We need a visible ring that closes the middle of a ceiling fan's canopy and hides two screws, with no fastener of its own showing. It must come off by hand.

Datum is the underside of the canopy's floor, which is 0.61 mm steel at the bottom of a recess 80 across and 2.5 deep. The M4 screw heads sit at 30 mm radius and hang 3.6 below the datum. The floor has two opposite curved slots, 1.6 wide and 26° long, at 36.2 mm radius, and a 2.5 mm hole 5° before the start of each. Two foam pads, 6.4 thick when free, go between ring and floor and should be squeezed by about 30%. Above the floor, a bracket fills everything within 33 mm of the centre line that runs square to the slots' direction.

A 21.3 mm rod passes through the middle and leans up to 24.5° about a point 13.8 above the datum. Brushed nickel look, dry rooms, 20,000 a year.

Nothing may show, so the ring holds itself by a twist. It is a shallow cup of 0.61 mm DC01 steel, 73 across, drawn in one stroke, trimmed, brushed and nickel-plated.

The trim leaves two T-shaped hooks standing on the wall. Each is 15 wide on a 5 mm neck. It passes up through a slot, and a 9° twist takes one arm over solid floor. A 0.4 mm nib under the arm drops into the 2.5 mm hole, and the arm's raised tip helps it ride on.

The ring's face is 5 below the datum, which leaves 4.4 inside: enough for the screw heads, and about 30% squeeze for the foam. The foam pushes the ring down, so the nibs stay in their holes. The rest of the rim stops 0.7 short of the floor and can't hold the hooks off.

The middle hole is 41. At 24.5° the rod's side reaches 20.3 mm from the axis there, so 0.2 is left.

CAD program (CadQuery, mm):

```python
"""Trim ring. Two T-shaped hooks stand on its rim. A twist takes them over the canopy's floor, and foam pads hold their nibs in its holes.
z = 0 is the ring's visible face, 5 below the underside of the canopy's floor."""

import cadquery as cq

SKIN, BURR = 0.61, 0.1  # trimming leaves a burr; the hooks' arms, which bear on the floor, are drawn half of it clear
TRIM_D, TRIM_H, TRIM_EDGE, TRIM_HOLE = 73, 5, 2.5, 41
HOOK_NECK = 5
HOOK_ARM = 5
HOOK_H = 3.5
HOOK_PLAY = 0.7
NIB_AT = 5.7
NIB_W = 2
NIB_H = 0.4

cup = (
    cq.Workplane("XY")
    .circle(TRIM_D / 2)
    .extrude(TRIM_H + HOOK_H)
    .edges("<Z")
    .fillet(TRIM_EDGE)
    .faces(">Z")
    .shell(-SKIN)
)

neck, tip, rim, under = HOOK_NECK / 2, HOOK_NECK / 2 + HOOK_ARM, TRIM_H - HOOK_PLAY, TRIM_H + SKIN + BURR / 2
outline = (
    cq.Workplane("XZ")
    .polyline([
        (0, 0), (TRIM_D, 0), (TRIM_D, rim), (neck, rim), (neck, under), (NIB_AT - NIB_W / 2, under), (NIB_AT - NIB_H, under - NIB_H),
        (NIB_AT + NIB_H, under - NIB_H), (tip, under + 0.6), (tip, TRIM_H + HOOK_H), (0, TRIM_H + HOOK_H),
    ])
    .mirrorY()
    .extrude(TRIM_D, both=True)
)

ring = cup.intersect(outline).cut(cq.Workplane("XY").circle(TRIM_HOLE / 2).extrude(TRIM_H, both=True))

result = ring
```
